Six M4 screws of class 12.9, tightened to 4.5 Nm, fasten a robot's cast aluminium wrist to its reducer. They stand on a 27 mm circle. Their heads, 7 across and 4 high, would sink into the casting, so something has to spread their load.

Datum: the casting's inner face. The part lies on it, round the joint axis, and is put in through a 36 mm bore on the same axis. A motor's flat side is 6 mm from that face, and the screw heads must stay clear of it. The joint reverses all day at up to 44 Nm, and the screws must not loosen. It is sealed inside. Two 5 mm dowel holes, one of them a slot 5.6 long, open in the casting's face on a 28 mm circle, between the screws. 1,000 a year.

Each screw pulls with about 4.5 / (0.18 × 0.004) = 6.25 kN. Under a bare head, with 22.6 mm² round a 4.5 hole, that is 277 MPa, more than cast aluminium bears.

One ring under all six heads solves it. Outside 35 and bore 18 leave 612 mm² after the screw holes, and 570 where the dowel holes lie beneath, so the casting sees 6 × 6,250 / 570 = 66 MPa on average. The outside also passes the 36 bore with 0.5 all round, and both edges reach past the heads.

Height is the tight limit. The heads take 4 of the 6 mm, so I make the ring 1.5 thick and keep 0.5 to the motor. At that thickness it should be strong steel: S355, laser cut, tumbled to take off the burr so that it lies flat, and zinc plated.

The part in FreeCAD (millimetres):

```python
"""J5 clamp ring."""

import math

import FreeCAD as App
import Part
from FreeCAD import Vector


def ring(pcd, count, first=0.0, about=(0, 0)):
    """A bolt circle: count holes from the angle first, or holes at the angles listed."""
    angles = [first + 360 * k / count for k in range(count)] if isinstance(count, int) else count
    return [(about[0] + pcd / 2 * math.cos(math.radians(a)), about[1] + pcd / 2 * math.sin(math.radians(a))) for a in angles]


AXIS = (0, 0)
CLEAR = {2.5: 2.9, 3: 3.4, 4: 4.5, 5: 5.5, 6: 6.6, 10: 11}
CUP17 = {"out_pcd": 27, "out_m": 4, "out_n": 6}


def output_holes(unit, about=AXIS):
    return ring(unit["out_pcd"], unit["out_n"], 0, about)


def pierce(shape, points, d, depth):
    holes = [Part.makeCylinder(d / 2, depth + 2, Vector(x, y, -1)) for x, y in points]
    return shape.cut(holes)


unit = CUP17

outside, bore, thickness = 35, 18, 1.5
part = Part.makeCylinder(outside / 2, thickness)
part = pierce(part, [AXIS], bore, thickness)
part = pierce(part, output_holes(unit), CLEAR[unit["out_m"]], thickness)

result = part
Part.show(result)
```
